At the top of an indexer's hollow rotor, two ball spline nuts of 30 mm diameter must be held down in their bore, and the gap round their 20 mm shaft closed. Count heights from the nuts' upper face. The rotor has an M32×1 thread inside, from 1.5 mm up to its end at 9 mm. A fixed shaft seal of 35 × 47 × 7 mm surrounds this part, with its lip at 21 mm. A 20 × 28 × 5 mm rod seal has to be carried here, to wipe the shaft, which slides 15 mm but turns with the rotor. The arm's hub comes down to 34 mm. The rotor peaks at 380° a second, and grease is present. We need 50 a year.

The part is a threaded clamp at its lower end and a seal carrier at its upper end. The 29.5 mm nose presses on the spline nut. The shoulder starts at 10.5 mm, 1.5 mm above the rotor's end, so the thread always clamps the nuts and never bottoms on the rotor.

Above the shoulder the outside is 35 mm, ground as the running surface for the fixed seal. I turn it from heat-treated 42CrMo4, as the lip rubs there for the unit's whole life. Two spanner flats, 32 mm across, stop at 16 mm, so they stay 5 mm below the lip.

The 21 mm bore leaves 0.5 mm round the shaft. At the top it opens to 28 mm for the rod seal, with 3.5 mm of wall left outside it. The total height of 25.5 mm stays 8.5 mm under the lowered hub.

CAD program (CadQuery, mm):

```python
"""Gland."""

import cadquery as cq

FINE = 1  # pitch of the M32 thread
RELIEF_W = 2  # thread reliefs
EDGE, LEAD_IN = 0.3, 0.8  # chamfers
SPLINE_OD = 30
GLAND_THREAD, GLAND_D, GLAND_H, GLAND_BORE, GLAND_FLATS = 32, 35, 25.5, 21, 32
GLAND_SHOULDER, GLAND_FLAT_TOP = 10.5, 16
ROD_SEAL_OD, ROD_SEAL_W = 28, 5

nose_r = (SPLINE_OD - 0.5) / 2
thread_r = GLAND_THREAD / 2
relief_r = thread_r - 0.8 * FINE
head_r = GLAND_D / 2
bore_r = GLAND_BORE / 2
seal_r = ROD_SEAL_OD / 2
relief_z = GLAND_SHOULDER - RELIEF_W
seal_z = GLAND_H - ROD_SEAL_W

GLAND_OUTLINE = [
    # outside, upwards
    (nose_r - EDGE, 0),
    (nose_r, EDGE),
    (nose_r, 2),
    (thread_r - 0.6, 2),
    (thread_r, 2.6),
    (thread_r, relief_z - 0.6),
    (thread_r - 0.6, relief_z),
    (relief_r, relief_z),
    (relief_r, GLAND_SHOULDER),
    (head_r - LEAD_IN, GLAND_SHOULDER),
    (head_r, GLAND_SHOULDER + LEAD_IN),
    (head_r, GLAND_H - LEAD_IN),
    (head_r - LEAD_IN, GLAND_H),
    # bore, downwards
    (seal_r + 0.5, GLAND_H),
    (seal_r, GLAND_H - 0.5),
    (seal_r, seal_z),
    (bore_r + EDGE, seal_z),
    (bore_r, seal_z - EDGE),
    (bore_r, EDGE),
    (bore_r + EDGE, 0),
]

gland = cq.Workplane("XZ").polyline(GLAND_OUTLINE).close().revolve(360, (0, 0), (0, 1))

# wrench flats
flats = (
    cq.Workplane("XY", origin=(0, 0, GLAND_SHOULDER - 0.5))
    .pushPoints([(GLAND_FLATS / 2 + 1.5, 0), (-GLAND_FLATS / 2 - 1.5, 0)])
    .box(3, GLAND_D, GLAND_FLAT_TOP - GLAND_SHOULDER + 0.5, centered=(True, True, False))
)

result = gland.cut(flats)
```
